This piece pushes the piston of a sealant cartridge through a disc at its front end, and the user pulls it back by its rear end. Lengths run rearward from the disc's hub.

- Disc: hub 1.5 mm thick with a 7.1 mm hole, recessed 3 mm behind the rim that pushes. Nothing may stand proud of the rim.
- Guides: two 7.2 mm holes, the front one in a cap that must also stop the pulled-back rod.
- Fully forward, the frame behind the guides still reaches to 281.4 mm.
- Two hardened plates grip it anywhere along its length by their hole edges.
- Thrust up to 1,000 N. One plate, held 27.6 mm off the axis, bends it while holding 600 N.
- Damp sites; 300,000 a year.

Gripping anywhere calls for a smooth round bar, and the guides set it at 7 mm. Bright drawn C45 yields near 565 MPa. Holding 600 N it sees 600 × 27.6/33.7 = 490 MPa, so a full 1,000 N held there would bend it. It is left unhardened, so that the plates' edges can bite, and is zinc plated.

The corner of the hook lies 295 mm back. The bend begins about 286 mm back, just clear of the frame when the rod is fully forward. The hook is 33 mm long at 80°, a hold for the fingers, with a bend radius of 11 mm on the centreline.

At the front the bar itself holds the disc. It is upset to a 9.5 mm collar behind the hub and a like head in front, each 1.5 mm thick. Both are formed in the gun: the bent rod first goes through the guides from behind with a plain, chamfered tip, and the disc is put on it. The head stays 1.5 mm behind the rim, and the collar cannot pass the 7.2 mm guide.

The part in CadQuery (millimetres):

```python
"""Rod. As set in the gun, with the rear face of the disc's hub against x = 0; x runs rearward and the hook points up."""

import math

import cadquery as cq

ROD_D, ROD_L, ROD_CHAMFER = 7, 295, 1  # from the disc's hub to the corner of the hook; the chamfer takes the sharp edge off the hook's end
HOOK_L = 33
HOOK_R = 11
HOOK_ANGLE = 80
DISC_T = 1.5
UPSET_D, UPSET_H = 9.5, 1.5  # the rod's end is upset to a collar behind the disc and a head in its dish

angle = math.radians(HOOK_ANGLE)
bend = HOOK_R * math.tan(angle / 2)  # from the corner of the hook to each end of its bend
start = -DISC_T

path = (
    cq.Workplane("XZ")
    .moveTo(start, 0)
    .lineTo(ROD_L - bend, 0)
    .tangentArcPoint((ROD_L + bend * math.cos(angle), bend * math.sin(angle)), relative=False)
    .lineTo(ROD_L + HOOK_L * math.cos(angle), HOOK_L * math.sin(angle))
)
rod = (
    cq.Workplane("YZ", origin=(start, 0, 0))
    .circle(ROD_D / 2)
    .sweep(path)
    .faces(">Z")
    .edges()
    .chamfer(ROD_CHAMFER)
)

collar = cq.Workplane("YZ").circle(UPSET_D / 2).extrude(UPSET_H)
head = (
    cq.Workplane("YZ", origin=(-DISC_T, 0, 0))
    .circle(UPSET_D / 2)
    .extrude(-UPSET_H)
    .faces("<X")
    .edges()
    .fillet(UPSET_H / 2)
)

result = rod.union(collar).union(head)
```
